- Vertical bar that makes one pane look like separate lights in a cabinet door. It is seen mainly from the front and carries nothing but a hand's push in cleaning.
- Depths are from the door's front face.
- Above and below: door rails with their edges 600 apart. Each has a seat in its back, 30.2 wide, 7 long, and 4 to 8 deep, with corners of 3.5 radius.
- At mid-height a cross bar comes in from each side, its shoulders 30 apart. Each ends in a lap 30 wide and 6.8 long, also 4 to 8 deep, with the same corners.
- The glass starts at 9.
- All bars are glued in from the rear before glazing.
- 6,000 a year.

The bar only has to look like part of a window and stay clear of the glass. Pine 30 wide and 8 thick matches the door's lip, and leaves 1 in front of the pane.

Each end has a half lap, 4 thick and 6.8 long, that drops into the rail's seat from behind. From the front the joint is a butt seam in a groove 3 wide and 1.5 deep, as the rail's edge is rounded like the bar's end, and the lap gives glue a flat face that end grain alone wouldn't. Its corners have the cutter's 3.5 radius, like the seat's.

At mid-height the back has a seat in each edge, 30.2 wide, 7 long and 4 deep, for the cross bars. Between them 16 of the width keeps its full thickness, so the upright stays in one piece from rail to rail.

Laps and rounded edges, 1.5 in radius, are routed from the front, and the seats from the back.

The model, in OpenSCAD:

```openscad
// Upright muntin.

$fn = 96;

DOOR_HEIGHT = 700;
STILE = 50;
MUNTIN = 30;
DOOR_EASE = 1.5;
LIP = 8;
REBATE = 7;
LAP = 4; // half laps at the muntins' ends
LAP_RADIUS = 3.5;
GLUE_ROOM = 0.2; // a lap is so much narrower and shorter than its seat
BOTH = [-1, 1];
SIGHT_HEIGHT = DOOR_HEIGHT - 2 * STILE;
eps = 0.01;

module rounded_rect(width, height, r) {
    hull()
        for (x = BOTH, y = BOTH)
            translate([x * (width / 2 - r), y * (height / 2 - r)])
                circle(r);
}

// Cutter of the seat for a muntin's end behind the edge at x, z.
module lap_seat(x, z) {
    translate([x, LIP + eps, z])
        rotate([90, 0, 0])
            linear_extrude(LAP + eps)
                rounded_rect(MUNTIN + GLUE_ROOM, 2 * REBATE, LAP_RADIUS);
}

// Section across the lip, with its two front corners eased.
module eased_profile(width) {
    hull() {
        translate([-width / 2, DOOR_EASE])
            square([width, LIP - DOOR_EASE]);
        for (side = BOTH)
            translate([side * (width / 2 - DOOR_EASE), DOOR_EASE])
                circle(DOOR_EASE);
    }
}

// Along x, with a half lap at each end.
module muntin(length) {
    // laps
    translate([0, LIP, 0])
        rotate([90, 0, 0])
            linear_extrude(LAP)
                rounded_rect(length + 2 * (REBATE - GLUE_ROOM), MUNTIN, LAP_RADIUS);

    // bar, its eased front edges mitred at the corners
    intersection() {
        linear_extrude(MUNTIN + 2 * eps, center = true)
            eased_profile(length);
        rotate([0, 90, 0])
            linear_extrude(length + 2 * eps, center = true)
                eased_profile(MUNTIN);
    }
}

difference() {
    muntin(SIGHT_HEIGHT);
    for (edge = BOTH)
        lap_seat(0, edge * MUNTIN / 2);
}
```
